- Drives the soft track belt of a toy excavator, one each side; 200,000 a year.
- Datum: the wheel's axis and its inboard end. Distances run outward, in mm.
- Belt: 28 wide, centred at 6.8; inner face at radius 12.5, pitch line at 13.1. Twelve pitches make one turn. At every pitch it has two windows, 2.5 long and 2.8 wide, 5.8 either side of its middle.
- Shaft: 3 mm steel, pressed in from outside; knurled from 11.8 to 18.8, its 5 mm head seated at 19.8.
- A fixed boss ends 0.2 inboard of the datum; the frame's end wall stands 15.7 from the axis. Nothing may stand out past 22.
- 0.061 N m at most, 93 rpm, in sand.
- The outer face is seen and should look like a bolted steel sprocket.

The belt stretches, so the wheel can grip by friction as well as by teeth. I make the drum 25.6 mm across at its open end, up to 0.3 mm in radius larger than the belt's inner face, to press into it.

Twelve teeth alternate between the two rows of windows, one to each pitch. Each is 2 mm wide and 2.1 mm thick, which leaves 0.2 mm either side along the belt, and tapers to enter easily. The pull is 0.061 / 0.0131 = 4.7 N. All on one tip, 2.2 mm above the drum, it gives 4.7 × 2.2 / (2 × 2.1² / 6) = 7 MPa, which ABS bears.

The wheel is a moulded cup with a 1.3 mm wall, open inboard. Its mould opens along the axis. The six outboard teeth need steel under them that draws inboard, and on that way a plain drum would widen by 11.6 × tan 0.6° = 0.12 mm in radius and lock it in. So each of these teeth has a lane in the drum with the opposite draft, from its foot to the open end. The lane is 2.1 mm wide at the tooth and 3.3 mm at the end, where it lies 0.3 mm deep and leaves 1 mm of wall. Its hub grips the knurl in a bore 2.91 mm at its waist and is relieved to about 3.5 mm further in, so only 8.8 mm of its length is a press fit. A recess sinks the shaft's head. Notches round the rim and small bolt heads dress the outer face.

The part in CadQuery (millimetres):

```python
"""Sprocket."""

import math
import cadquery as cq

WALL = 1.6
DRAFT = 1.0
FINE_DRAFT = 0.6
SHUT_OFF = 3  # where steel shuts on steel
PIN_GRIP = 2.95
GAUGE = 78
BELT_R = 13.1
BELT_WEB = 1.2
WHEEL_PITCHES = 12
TOOTH_ROW = 5.8
TOOTH_W = 2
DRUM_R = BELT_R - BELT_WEB / 2
DRUM_STRETCH = 0.3
WHEEL_X = 32.2
FRAME_X = 53
FRAME_WALL = 1.3


def lean(height, angle=DRAFT):
    """How far a drafted wall moves over a height."""
    return height * math.tan(math.radians(angle))


def wheel_teeth():
    """Each tooth's angle and level."""
    middle = GAUGE / 2 - WHEEL_X
    return [(360 * k / WHEEL_PITCHES, middle + TOOTH_ROW * (-1) ** k - TOOTH_W / 2) for k in range(WHEEL_PITCHES)]


def track_wheel(face):
    """A drum with two staggered rows of teeth for the belt's windows."""
    outer = DRUM_R + DRUM_STRETCH
    inner = outer - FRAME_WALL
    floor = 17 - WALL
    pin_r = (PIN_GRIP - 0.04) / 2
    waist = (11 + face - 1) / 2
    pin_mouth = pin_r + lean(waist - 11, FINE_DRAFT)
    wheel = (
        cq.Workplane("XZ")
        .polyline([
            # drum and hub face
            (outer, 0),
            (outer - lean(17, FINE_DRAFT), 17),
            (10.5, 17),
            (10.5 - lean(face - 17), face),
            # pin bore, cored from both ends
            (2.7, face),
            (2.7 - lean(1), face - 1),
            (pin_mouth, face - 1),
            (pin_r, waist),
            (pin_mouth, 11),
            (1.75 - lean(11, FINE_DRAFT), 11),
            (1.75, 0),
            # boss and inside of the drum
            (3.1, 0),
            (3.1 + lean(face - WALL, FINE_DRAFT), face - WALL),
            (8.5 - lean(face - WALL - 15), face - WALL),
            (8.5 - lean(floor - 15), floor),
            (inner - lean(floor, FINE_DRAFT), floor),
            (inner, 0),
        ])
        .close()
        .revolve(360, (0, 0), (0, 1))
        .rotate((0, 0, 0), (0, 0, 1), 9)
    )
    wheel = wheel.edges("%CIRCLE").filter(
        lambda e: abs(e.Center().z - floor) < 0.01 and e.radius() > 11
    ).fillet(FRAME_WALL / 2)

    # what the lanes leave of the drum
    core = (
        cq.Workplane("XY")
        .circle(DRUM_R)
        .extrude(17, taper=-FINE_DRAFT)
        .rotate((0, 0, 0), (0, 0, 1), 15)
    )
    for angle, level in wheel_teeth():
        if level > TOOTH_W:  # a lane for the steel that draws inboard from under an outboard tooth
            foot = 1.05 + lean(level, SHUT_OFF)
            lane = (
                cq.Workplane("YZ", origin=(DRUM_R - 1, 0, 0))
                .polyline([(-foot, 0), (foot, 0), (1.05, level), (-1.05, level)])
                .close()
                .extrude(3.5)
                .rotate((0, 0, 0), (0, 0, 1), angle)
            )
            wheel = wheel.cut(lane.cut(core))
        tooth = (
            cq.Workplane("XY", origin=(0, 0, level))
            .polyline([
                (DRUM_R - 0.5, -1.05),
                (DRUM_R + 0.9, -1.05),
                (DRUM_R + 2.5, -0.4),
                (DRUM_R + 2.5, 0.4),
                (DRUM_R + 0.9, 1.05),
                (DRUM_R - 0.5, 1.05),
            ])
            .close()
            .extrude(TOOTH_W)
            .rotate((0, 0, 0), (0, 0, 1), angle)
        )
        wheel = wheel.union(tooth)
    return wheel


face = FRAME_X - WHEEL_X
sprocket = track_wheel(face)

# scallops around the hub face
scallops = (
    cq.Workplane("YX", origin=(0, 0, face))
    .polarArray(10.3, 15, 360, 12)
    .circle(0.9)
    .extrude(1.5, taper=DRAFT)
)
sprocket = sprocket.cut(scallops)

# bolt heads
bolts = (
    cq.Workplane("XY", origin=(0, 0, face))
    .polarArray(7.2, 0, 360, 8)
    .circle(0.6)
    .extrude(0.3, taper=DRAFT)
)
sprocket = sprocket.union(bolts)

result = sprocket
```
